Design the piece that closes the underside of a micro servo's 23.2 x 12 mm body, protects its circuit board and lets the lead out; 300,000 are needed a year. Measured downward from the centre of the joint, the board (20.4 x 9.6 mm, notched to a radius of 1.6 mm round each of the four case screws) has its lower face at 3.4 mm, level with a 3 mm motor boss at x = -6.2, and its soldered joints must not carry the motor's weight in a knock. Three 1.1 mm wires side by side leave at +x, centred 4.15 mm down, under a tongue of the body that is 4.1 mm wide at the joint, 3.7 mm at its tip and 3.8 mm long; the body's lip, 0.35 mm thick and 0.6 high, stands 0.45 mm inside the outer face along the middle 16 mm of both sides and the middle 5.4 mm of the -x end, and 1 mm screws with heads of 2 x 0.8 mm enter from below at (±10.4, ±4.8), flush or sunk.

The wires set the depth. They need 1.1 mm under the board, so I give them 1.3 mm and a 0.8 mm floor, 5.5 mm in all. It is a moulded tray in PA6-GF30, with 0.5° of draft from the joint.

Corner recesses 0.9 mm deep sink the screw heads by 0.1 mm. Over each recess the inside steps up into a ledge, which ties the screw boss to the floor. The ledges and a ring under the motor's boss stop 0.25 mm short of the board, so the cover closes on its rim and not on the motor, yet catches both in a knock. The sides of the ledges and the ring, 1.05 mm high, have the 0.5° of draft too: upright, they would drag on the core over their whole height, and the draft takes only 0.01 mm a side off them at the board's end.

The lead's slot is open to the rim, so the wires are laid in and not threaded. It narrows from 4.2 to 3.7 mm toward the floor, which guides the tongue home. A rebate 0.7 mm deep takes the lip.

The model, in FreeCAD:

```python
"""Bottom cover. Tray under the board, drawn as it lies in the mould: z = 0 is the lower seam, and +z points to the floor."""

import FreeCAD as App
import Part
from FreeCAD import Vector
from math import radians, tan

BODY_L = 23.2
BODY_W = 12
CORNER_R = 0.5
WALL = 0.8
INNER_R = 0.3
DRAFT = 0.5
COVER_H = 5.5
MIDDLE_H = 10.2
SEAM = COVER_H + MIDDLE_H
LIP_T = 0.35  # the body's lip, which locates the cover
LIP_INSET = 0.45  # from the outside
LIP_H = 0.6
LIP_SIDE = 16
LIP_END = 5.4
LIP_TAPER = 5
PLAY = 0.05  # a side, at lip and tongue
TAB_EDGE_R = 0.2
SCREW_X = 10.4
SCREW_Y = 4.8
SCREW_HOLE_D = 1.3  # at the lower seam
BOSS_R = 1.25
RECESS = 2.3
RECESS_DEPTH = 0.9
RECESS_R = 0.9
OUTPUT_X = 5.6
CENTRES = 6.1
PIN_X = OUTPUT_X - CENTRES
MOTOR_CENTRES = 5.7
MOTOR_X = PIN_X - MOTOR_CENTRES
MOTOR_L = 12
MOTOR_Z = SEAM - WALL
RIB_T = 0.9  # at the root
BOARD_T = 0.8
BOARD_BOSS_D = 3.2
BOARD_GAP = 0.25  # over the cover's ledges, so that the cover shuts on the seam and not on the motor
BOARD_Z = MOTOR_Z - MOTOR_L - BOARD_T
SLOT_W = 3.7
SLOT_TAPER = 3
UP = Vector(0, 0, 1)


def corners(x, y):
    return [(i * x, j * y) for i in (-1, 1) for j in (-1, 1)]


def rim(shape, z):
    """The edges that lie flat at height z."""
    return [e for e in shape.Edges if all(abs(v.Z - z) < 1e-3 for v in e.Vertexes)]


def outline(centre, length, width, r):
    """A flat rectangle, with round corners if r is not 0."""
    dx, dy = length / 2 - r, width / 2 - r
    points = [centre + Vector(i * dx, j * dy, 0) for i, j in ((1, 1), (-1, 1), (-1, -1), (1, -1))]
    if r == 0:
        return Part.makePolygon(points + points[:1])
    arcs = [Part.makeCircle(r, p, UP, 90 * i, 90 * i + 90) for i, p in enumerate(points)]
    edges = []
    for arc, following in zip(arcs, arcs[1:] + arcs[:1]):
        start = arc.valueAt(arc.LastParameter)
        end = following.valueAt(following.FirstParameter)
        edges += [arc, Part.makeLine(start, end)]
    return Part.Wire(edges)


def drafted(centre, length, width, r, height, taper):
    """A prism that narrows away from its centre's plane; it hangs down if the height is negative."""
    inset = abs(height) * tan(radians(taper))
    near = outline(centre, length, width, r)
    far = outline(centre + Vector(0, 0, height), length - 2 * inset, width - 2 * inset, r - inset if r else 0)
    return Part.makeLoft([near, far], True, True)


def room(height):
    """The drafted inside of a case piece from its seam, less the four screw bosses."""
    hollow = drafted(Vector(0, 0, 0), BODY_L - 2 * WALL, BODY_W - 2 * WALL, 0, height, DRAFT)
    bosses = []
    for x, y in corners(SCREW_X, SCREW_Y):
        boss = Part.makeCone(BOSS_R, BOSS_R + height * tan(radians(DRAFT)), height, Vector(x, y, 0))
        # the cone's seam goes to the outside of the room
        bosses.append(boss.rotated(Vector(x, y, 0), UP, 180 if x < 0 else 0))
    hollow = hollow.cut(bosses)
    upright = [e for e in hollow.Edges if e.BoundBox.ZLength > height / 2]
    hollow = hollow.makeFillet(INNER_R + 2 * PLAY, upright)
    return hollow.makeFillet(INNER_R, rim(hollow, height))


def rebates(ends):
    """Strips along both side walls and the end walls named (-1, 1): the rebates that take the lips."""
    inset = LIP_INSET - PLAY + WALL / 2
    height = LIP_H + 2 * PLAY
    strips = []
    for side in (-1, 1):
        centre = Vector(0, side * (BODY_W / 2 - inset), 0)
        strips.append(drafted(centre, LIP_SIDE + 2 * PLAY, WALL, 0, height, LIP_TAPER))
    for end in ends:
        centre = Vector(end * (BODY_L / 2 - inset), 0, 0)
        strips.append(drafted(centre, WALL, LIP_END + 2 * PLAY, 0, height, LIP_TAPER))
    return strips


def slot_width(drop):
    """The lead's slot, so far under the lower seam."""
    return SLOT_W + 2 * (COVER_H - WALL - drop) * tan(radians(SLOT_TAPER))


floor = COVER_H - WALL
ledge = COVER_H - BOARD_Z + BOARD_GAP
cover = drafted(Vector(0, 0, 0), BODY_L, BODY_W, CORNER_R, COVER_H, DRAFT)
cover = cover.makeFillet(TAB_EDGE_R, rim(cover, COVER_H))
recesses = [
    drafted(Vector(x, y, COVER_H), 2 * RECESS, 2 * RECESS, RECESS_R, -RECESS_DEPTH, 2 * DRAFT)
    for x, y in corners(BODY_L / 2, BODY_W / 2)
]
cover = cover.cut(recesses)

# the room, with a ledge over each recess and a pad under the motor, which catch the board in a knock
ledge_l = 2 * (RECESS + WALL)
ledges = [
    drafted(Vector(x, y, floor), ledge_l, ledge_l, RECESS_R + WALL / 2, ledge - floor, DRAFT)
    for x, y in corners(BODY_L / 2, BODY_W / 2)
]
# the pad is a ring, drafted outside and inside
pad_r, slant = BOARD_BOSS_D / 2 + LIP_T, (floor - ledge) * tan(radians(DRAFT))
pad_at = Vector(MOTOR_X, 0, ledge)
pad = Part.makeCone(pad_r - slant, pad_r, floor - ledge, pad_at)
pad = pad.cut(Part.makeCone(pad_r - RIB_T + slant, pad_r - RIB_T, floor - ledge, pad_at))
hollow = room(floor).cut(ledges + [pad])
cover = cover.cut(hollow)
cover = cover.cut(rebates((-1,)))

# the lead's slot, open to the rim
low, high = slot_width(0) / 2, slot_width(floor) / 2
slot = Part.makePolygon([
    Vector(BODY_L / 2, -low, 0),
    Vector(BODY_L / 2, low, 0),
    Vector(BODY_L / 2, high, floor),
    Vector(BODY_L / 2, -high, floor),
    Vector(BODY_L / 2, -low, 0),
])
cover = cover.cut(Part.Face(slot).extrude(Vector(-2 * WALL, 0, 0)))
holes = [
    Part.makeCone(SCREW_HOLE_D / 2, SCREW_HOLE_D / 2 - COVER_H * tan(radians(DRAFT)), COVER_H, Vector(x, y, 0))
    for x, y in corners(SCREW_X, SCREW_Y)
]
cover = cover.cut(holes)

result = cover.removeSplitter()
Part.show(result)
```
